An outrunner motor for a spraying drone needs the ring that holds its magnets and closes their magnetic circuit. Forty-two magnets form a ring of 94.95 mm outside diameter, 12 to 32 mm above the mounting face, with about 0.7 T in the air gap. An aluminium cap enters from the top with a 94.96 mm spigot, from 38.5 to 43 mm, and is bonded and secured by three 2 mm spring pins at 40.5 mm height. Coil ends reach down to 8 mm and need shielding, but water must escape above the mounting face. Peak torque is 7.5 N m and top speed 4,400 rpm. Output is 1,600 a year.

The magnetic circuit decides the material: the ring must be steel, and S235 turns easily. It is painted against rust, but with the bore masked: the cap has only 0.02 mm of room all round and the magnets 0.025 mm, less than a coat of paint, and both must bond to bare steel. The bands of the bore that stay bare are sealed with adhesive when the magnets and cap are bonded in.

Half a pole is π x 95 / 84 = 3.6 mm wide. Its 0.7 T crowds into the 1.5 mm wall at about 1.7 T, near the useful limit of mild steel, so I go no thinner. The outside is 98 mm and the bore 95 mm.

The ring runs from 3 to 43 mm. It covers the coil ends and leaves a 3 mm gap below for water. Torque puts only 7.5 / 0.0475 = 158 N on the cap's bond, and three radial holes take the pins that back it up. All four edges have 0.3 mm chamfers: inside to lead in the magnets and cap, outside for the hand.

The part in FreeCAD (millimetres):

```python
"""Rotor yoke. All four edges are broken: the outer ones for the hand, the inner ones to lead in the cap and the magnets."""

import math

import FreeCAD as App
import Part
from FreeCAD import Vector

MOTOR_D = 98
YOKE_BORE, YOKE_Z, YOKE_PIN, YOKE_PIN_Z, YOKE_CHAMFER = 95, (3, 43), (2, 6), 40.5, 0.3
UP = Vector(0, 0, 1)


def sin(degrees):
    return math.sin(math.radians(degrees))


def cos(degrees):
    return math.cos(math.radians(degrees))


def turned(profile):
    """Revolves a half section, given as (diameter, station) corners."""
    corners = [Vector(d / 2, 0, s) for d, s in profile]
    face = Part.Face(Part.makePolygon(corners + corners[:1]))
    return face.revolve(Vector(0, 0, 0), UP, 360)


def drill(at, along, d, depth):
    return Part.makeCylinder(d / 2, depth + 0.5, at - along * 0.5, along)


YOKE_OUTSIDE, YOKE_INSIDE = ([(end_d, YOKE_Z[1]), (d, YOKE_Z[1] - YOKE_CHAMFER), (d, YOKE_Z[0] + YOKE_CHAMFER), (end_d, YOKE_Z[0])]
                             for d, end_d in ((MOTOR_D, MOTOR_D - 2 * YOKE_CHAMFER), (YOKE_BORE, YOKE_BORE + 2 * YOKE_CHAMFER)))
YOKE_PIN_HOLES = [drill(Vector(MOTOR_D / 2 * cos(a), MOTOR_D / 2 * sin(a), YOKE_PIN_Z), Vector(-cos(a), -sin(a), 0),
                        YOKE_PIN[0], YOKE_PIN[1] + 1) for a in (30, 150, 270)]

yoke = turned(YOKE_OUTSIDE[::-1] + YOKE_INSIDE)
for hole in YOKE_PIN_HOLES:
    yoke = yoke.cut(hole)

result = yoke
Part.show(result)
```
